Inside a parallel gripper, one piece turns the lift of a piston rod into equal and opposite travel of two jaws, 12.5 mm for 12.5 mm. Positions are from the rod axis at the channel floor, jaws closed; y is the jaw travel.
- Rod: 12 mm diameter up to a shoulder at z 4, then an M10 x 1 stud to z 18.5.
- Jaws: each has a slot 10 mm deep from the middle plane, one on either side. The slots slant at 45 degrees in opposite directions: the one on the side of +x rises toward +y. Their ramps are 35 mm apart along y, centred on the axis at z 9.5.
- Closed, the loaded ramps begin 19 mm from the axis.
- Room: 32 mm from floor to lid, including the lift; 33 mm each way along y.
- Closed, it stops on the floor.
- Pull: 1,580 N closed, 1,800 N open.
- Greased; 400 needed yearly.

Two slots of opposite slope call for two bars that cross at the rod. They are milled in one piece from heat-treated 42CrMo4, then induction hardened and ground on ramps, sides and underside, because the ramps slide under load at every stroke.

The height is 19 mm, which leaves 0.5 mm under the lid after the 12.5 mm lift. At 50 mm long, the bars overlap the closed jaw ramps by 6 mm along the travel, or 8.5 mm on the slope. Friction aside, each ramp then carries about 1,117 N on 69 mm², or 16.2 MPa.

The bars measure 24.7 mm from ramp to ramp, for 0.06 mm of play along the travel. Both together are 19.88 mm wide. Each is relieved 0.8 mm past the middle and chamfered 1 mm outside, to clear the corner radii.

A 12 mm pilot, 4 mm deep, centres the rod; the thread above clamps it and carries the pull.

CAD program (OpenSCAD, mm):

```openscad
// Wedge. Its origin lies on the rod axis at mid-height, 9.5 mm above the channel floor when closed.

$fn = 96;
eps = 0.01;

BREAK = 0.3;  // chamfer on small edges
ROOT_R = 0.5;  // in the inside corners of hardened pieces
SLOT_DEPTH = 10;  // the slanted slot in each arm; its span is along the travel
SLOT_SPAN = 35;
RAMP_PLAY = 0.06;
SIDE_PLAY = 0.12;
WEDGE_W = 2 * SLOT_DEPTH - SIDE_PLAY;
WEDGE_H = 19;
WEDGE_L = 50;
BAR_T = (SLOT_SPAN - RAMP_PLAY) / sqrt(2);  // from ramp to ramp
BAR_RELIEF = 0.8;  // each bar is cut past the middle and chamfered, to clear the unground roots
BAR_EDGE = 1;
ROD_BORE = 12;  // of the pilot
PILOT_DEPTH = 4;
STUD_D = 10;

side = WEDGE_W / 2;
ramp = BAR_T / 2;

// The chamfer's slope runs on past the side of the wedge
module cut() {
    offset(r = ROOT_R) offset(delta = -ROOT_R)
        polygon([
            [-BAR_RELIEF, ramp],
            [side - BAR_EDGE, ramp],
            [side + BAR_EDGE, ramp - 2 * BAR_EDGE],
            [side + BAR_EDGE, WEDGE_L],
            [-BAR_RELIEF, WEDGE_L]
        ]);
}

module pilot() {
    translate([0, 0, -eps])
        cylinder(h = PILOT_DEPTH + eps, d = ROD_BORE);
    translate([0, 0, -eps])
        cylinder(h = BREAK + 2 * eps, r1 = ROD_BORE / 2 + BREAK + eps, r2 = ROD_BORE / 2 - eps);
}

difference() {
    cube([WEDGE_W, WEDGE_L, WEDGE_H], center = true);

    // Each side is cut away, along the slope, down to one slanted bar
    for (turn = [0, 180])
        rotate([0, 0, turn]) rotate([-45, 0, 0])
            linear_extrude(height = 2 * WEDGE_L, center = true) {
                cut();
                mirror([0, 1]) cut();
            }

    // Thread and pilot for the rod, which goes in with thread lock
    cylinder(h = WEDGE_H + 2 * eps, d = STUD_D, center = true);
    translate([0, 0, -WEDGE_H / 2]) pilot();
}
```
